A servo's shaft turns a sheet-metal arm through this part. Depths are from the arm's inner face, towards the servo.

- Shaft: 25-tooth spline, Ø5.9 over the tips and Ø5.35 at the root, from depth 1.7 to 4.9, with an M3 thread in its end.
- Centre screw: M3 × 6, head Ø5 × 2 mm. It must not stand out beyond the arm.
- Arm: 2 mm sheet, 20 mm wide with a round end, a Ø8 hole on the axis and four Ø3.2 holes on a 14 mm circle, for M3 × 5 screws.
- The servo's case begins at depth 5.0 and doesn't turn.
- 3.43 N·m at stall, in both directions, without wobble.
- It is fitted by hand, as a press would harm the servo's bearings.
- 20,000 a year.

It is a round piece with threads and a close-fitting bore, so I turn it from 6061-T6 bar, broach the spline, then drill and tap.

The disc is Ø20 × 2.5, as wide as the arm. Its four M3 threads carry 3430 / (4 × 7) = 122 N each at stall. A Ø9 hub lengthens the spline and ends at depth 4.7, 0.3 mm from the case. About 2.1 mm of full spline remains between the chip groove and the lead-in. Its flanks see about 84 MPa, which 6061-T6 bears.

The spline has only 0.01 mm of play, so it goes on by hand, and the centre screw clamps the rest out. That screw bears on a 0.9 mm web in a pocket 0.8 mm deep, and its head ends 0.8 mm below the arm's outer face.

The part in CadQuery (millimetres):

```python
"""Drive disc. Z = 0 is the face that meets the arm; depths towards the servo run along -Z."""

from math import cos, pi, sin
import cadquery as cq

LEAD_IN = 0.3
SCREW_CIRCLE = 14
DISC_SCREWS = [(SCREW_CIRCLE / 2 * i, SCREW_CIRCLE / 2 * j) for i, j in ((1, 0), (0, 1), (-1, 0), (0, -1))]
DISC_D, DISC_T, DISC_EDGE, DISC_BEVEL, HUB_D, HUB_H, HUB_FILLET = 20, 2.5, 0.2, 0.5, 9, 2.2, 1
HEAD_POCKET_D, HEAD_POCKET_DEPTH = 7, 0.8
DISC_WEB, CHIP_ROOM_D, CHIP_ROOM_H, CENTRE_HOLE_D = 0.9, 6.1, 0.5, 3.2
SPLINE_TEETH = 25
SPLINE_D = 5.9
SPLINE_ROOT_D = 5.35
SPLINE_PLAY = 0.01
DISC_SCREW_D = 3


def level(z):
    return cq.Workplane("XY", origin=(0, 0, z))


def polar(radius, angle):
    return (radius * cos(angle), radius * sin(angle))


def spline_points(play=0.0):
    """The corners of the 25T serration."""
    pitch = 2 * pi / SPLINE_TEETH
    corners = ((SPLINE_ROOT_D, -0.4), (SPLINE_D, -0.1), (SPLINE_D, 0.1), (SPLINE_ROOT_D, 0.4))
    return [polar((d + play) / 2, (k + share) * pitch) for k in range(SPLINE_TEETH) for d, share in corners]


floor = -HEAD_POCKET_DEPTH - DISC_WEB
bottom = -DISC_T - HUB_H

# disc and hub, with their bevels and the fillet between them
disc = (
    cq.Workplane("XZ")
    .moveTo(0, 0)
    .lineTo(DISC_D / 2 - DISC_BEVEL, 0)
    .lineTo(DISC_D / 2, -DISC_BEVEL)
    .lineTo(DISC_D / 2, -DISC_T + DISC_EDGE)
    .lineTo(DISC_D / 2 - DISC_EDGE, -DISC_T)
    .lineTo(HUB_D / 2 + HUB_FILLET, -DISC_T)
    .tangentArcPoint((HUB_D / 2, -DISC_T - HUB_FILLET), relative=False)
    .lineTo(HUB_D / 2, bottom + DISC_EDGE)
    .lineTo(HUB_D / 2 - DISC_EDGE, bottom)
    .lineTo(0, bottom)
    .close()
    .revolve(360, (0, 0, 0), (0, 1, 0))
)
disc = disc.faces(">Z").workplane(origin=(0, 0, 0)).cboreHole(CENTRE_HOLE_D, HEAD_POCKET_D, HEAD_POCKET_DEPTH)
disc = disc.cut(level(floor).polyline(spline_points(SPLINE_PLAY)).close().extrude(bottom - floor))
# room for the broach's chips
disc = disc.cut(level(floor).circle(CHIP_ROOM_D / 2).extrude(-CHIP_ROOM_H))
disc = disc.cut(
    cq.Workplane(
        obj=cq.Solid.makeCone(CHIP_ROOM_D / 2, CHIP_ROOM_D / 2 - 2 * LEAD_IN, 2 * LEAD_IN, pnt=cq.Vector(0, 0, bottom))
    )
)
disc = disc.faces(">Z").workplane(origin=(0, 0, 0)).pushPoints(DISC_SCREWS).hole(DISC_SCREW_D)

result = disc
```
